A lithium cell keeps a robot's axis positions while it is unplugged, and a small door in the rear connector plate lets a user change it from outside. From the centre of the plate's 60 × 20 mm window, the door meets two M3 threads at ±35 mm in a plate 3 mm thick, and on its inner side it carries the cell holder, 57 × 17 mm and 26 g with its cell, by two M3 inserts at ±15 mm. Neighbouring sockets begin 16 mm below the centre and screw heads 18 mm above it; the hall is dry but dusty, and 500 doors are made a year.

Since door and cell holder are one unit, undoing two screws brings the cell out with them, and nobody has to reach into the housing.

The door is a flat blank of S235, laser-cut, tumbled to take off the sharp edges, and painted. At 80 × 26 mm it laps the window by 10 mm at the ends and 3 mm above and below, which keeps coarse dust out without a gasket and stays clear of the sockets and screw heads.

The sheet is 3 mm thick. An M3 × 6 screw then passes the door and fills the plate's 3 mm of thread without standing out behind it, and the same screw serves the holder's inserts. All four holes are 3.4 mm and lie on one line, 70 and 30 mm apart.

CAD program (FreeCAD, mm):

```python
"""Battery door."""

import math
import FreeCAD as App
import Part
from FreeCAD import Vector

CLEAR = {3: 3.4, 4: 4.5, 5: 5.5, 6: 6.6, 8: 9, 10: 11}  # ISO 273 medium
PANEL_T = 3
DOOR = (80, 26, 3)
DOOR_PITCH = 70
TRAY_PITCH = 30


def polar(radius, degrees, centre=(0, 0)):
    return centre[0] + radius * math.cos(math.radians(degrees)), centre[1] + radius * math.sin(math.radians(degrees))


def circle_of(pcd, count, first=0, centre=(0, 0)):
    return [polar(pcd / 2, first + k * 360 / count, centre) for k in range(count)]


DOOR_SCREWS = circle_of(DOOR_PITCH, 2)
TRAY_SCREWS = circle_of(TRAY_PITCH, 2)

length, width, corner_radius = DOOR
door = Part.makeBox(length, width, PANEL_T, Vector(-length / 2, -width / 2, 0))
corners = [e for e in door.Edges if e.BoundBox.ZLength > PANEL_T / 2]
door = door.makeFillet(corner_radius, corners)

holes = [
    Part.makeCylinder(CLEAR[3] / 2, PANEL_T + 2, Vector(x, y, -1))
    for x, y in DOOR_SCREWS + TRAY_SCREWS
]
door = door.cut(holes)

result = door
Part.show(result)
```
